Five servo drives and a braking resistor, 10.3 kg together, hang on one upright plate in the cabinet under a winding machine's bed; 100 are needed a year. From its middle, seen from the rear with x right and y up, it meets two steel uprights with M6 threads at x ±350, y 0 and ±180, and takes M5 screws for two drives at x ±157.5 and two at x 55 and −250 (all at y 48 and −108), for the largest at x −45, y 94 and −154, and for the resistor at x 55.5 and −145.5, y 165; M4 screws hold a heat shield at x 45 and −135, y 216, and a terminal rail at x −280 and −210, y 150. The rail's earth terminals must earth the plate too, everything is changed from the rear, and the frame leaves ±395 mm across and 235 mm downward.

A flat sheet with many holes suits laser cutting, so this is a plain S235 plate of 750 x 450 mm without folds. It reaches 25 mm past the upright's screws at each side and stays inside the frame.

The devices are changed from the rear, where nobody can hold a nut behind the plate. So it carries the threads itself: twelve M5 and four M4. That sets the thickness at 5 mm, which gives an M5 screw six turns of thread. The weight asks for little: 10.3 x 9.81 = 101 N, shared by twelve screws.

Six clearance holes of 6.6 mm take the screws into the uprights.

The plate is zinc plated and not painted. Paint would insulate the terminal rail, and the plate would lose its earth.

The part in build123d (millimetres):

```python
"""Drive plate."""

from functools import cache
from build123d import *

UP = (0, 0, 1)
DOWN = (0, 0, -1)
RIGHT = (1, 0, 0)
BACK = (0, 1, 0)
BOTH = (-1, 1)
CUT = Mode.SUBTRACT
UPRIGHT_X = 350
BACKPLATE_Z = 350
BACKPLATE_W = 750
BACKPLATE_H = 450
DRIVE_PLATE_T = 5
DRIVES_Z = 320
STATION_PITCH = 315
STATIONS = {"left": -STATION_PITCH / 2, "right": STATION_PITCH / 2}
CLEAR = {3: 3.4, 4: 4.5, 5: 5.5, 6: 6.6, 8: 9, 10: 11, 12: 13.5}
COUNTERBORE = {3: 6.5, 4: 8, 5: 9.5, 6: 11, 8: 14, 10: 18, 12: 20}
STEEL = "mild steel S235"


def frame(origin, z=UP, x=None):
    return Plane(origin=tuple(origin), z_dir=tuple(z), x_dir=x).location


def spot(at, point):
    return tuple((at * Pos(*point)).position)


def spots(at, points):
    return [spot(at, p) for p in points]


def rectangle(u0, u1, v0, v1, r=0):
    return [(u0, v0, r), (u1, v0, r), (u1, v1, r), (u0, v1, r)]


def centred(w, h, r=0, u=0, v=0):
    return rectangle(u - w / 2, u + w / 2, v - h / 2, v + h / 2, r)


def outline(plane, corners):
    """A sketch through corners (u, v) or (u, v, radius)."""
    with BuildSketch(plane) as sketch:
        Polygon(*[c[:2] for c in corners], align=None)
        for u, v, r in (c for c in corners if len(c) > 2 and c[2]):
            fillet(sketch.vertices().sort_by_distance((u, v, 0))[0], r)
    return sketch.sketch


def prism(axis, corners, start, end, mode=Mode.ADD):
    """An outline drawn along x (corners in y, z), y (x, z) or z (x, y)."""
    plane, way = {"x": (Plane.YZ.offset(start), RIGHT), "y": (Plane.XZ.offset(-start), BACK), "z": (Plane.XY.offset(start), UP)}[axis]
    extrude(outline(plane, corners), amount=end - start, dir=way, mode=mode)


def boss(points, way, d, length, mode=Mode.ADD):
    with Locations(*[frame(p, way) for p in points]):
        Cylinder(d / 2, length, align=(Align.CENTER, Align.CENTER, Align.MIN), mode=mode)


def bore(points, way, d, depth):
    boss(points, way, d, depth, CUT)


def cleared(points, way, m, depth, sink=0):
    bore(points, way, CLEAR[m], depth)
    if sink:
        bore(points, way, COUNTERBORE[m], sink)


PIECES = {}


def listed(name, entry):
    PIECES[name] = entry
    return cache


def made(name, material, finish, **more):
    return listed(name, {"folder": name.lower().replace(" ", "_"), "material": material, "finish": finish, **more})


BACKPLATE_ROWS = (-180, 0, 180)
BACKPLATE_HOLES = [(s * UPRIGHT_X, v, 0) for s in BOTH for v in BACKPLATE_ROWS]
DRIVE_SIZES = {"Z drive": (110, 260, 200), "Index drive": (70, 168, 180), "Slide drive": (40, 168, 170)}
DRIVE_ROW = {"left index": ("Index drive", STATIONS["left"]), "Y": ("Slide drive", -55), "Z": ("Z drive", 45), "right index": ("Index drive", STATIONS["right"]), "X": ("Slide drive", 250)}
RESISTOR = Pos(-DRIVE_ROW["Z"][1], 165, 0)
RESISTOR_L = 215
RESISTOR_HOLES = [(s * (RESISTOR_L / 2 - 7), 0, 0) for s in BOTH]
SHIELD_HOLES = [(s * 90, 51, 0) for s in BOTH]
BRANCH_RAIL = Pos(-245, 150, 0)
BRANCH_RAIL_HOLES = [(s * 35, 0, 0) for s in BOTH]


def drive_place(axis):
    return Pos(-DRIVE_ROW[axis][1], DRIVES_Z - BACKPLATE_Z, 0)


def drive_holes(axis):
    return spots(drive_place(axis), [(0, s * (DRIVE_SIZES[DRIVE_ROW[axis][0]][1] / 2 - 6), 0) for s in BOTH])


def mounting_plate(t):
    prism("z", centred(BACKPLATE_W, BACKPLATE_H, 3), -t, 0)
    cleared(BACKPLATE_HOLES, DOWN, 6, t)


@made("Drive plate", STEEL, "zinc steel")
def make_drive_plate():
    with BuildPart() as part:
        mounting_plate(DRIVE_PLATE_T)
        for axis in DRIVE_ROW:
            bore(drive_holes(axis), DOWN, 5, DRIVE_PLATE_T)
        bore(spots(RESISTOR, RESISTOR_HOLES), DOWN, 5, DRIVE_PLATE_T)
        bore(spots(RESISTOR, SHIELD_HOLES) + spots(BRANCH_RAIL, BRANCH_RAIL_HOLES), DOWN, 4, DRIVE_PLATE_T)
    return part.part


result = make_drive_plate()
```
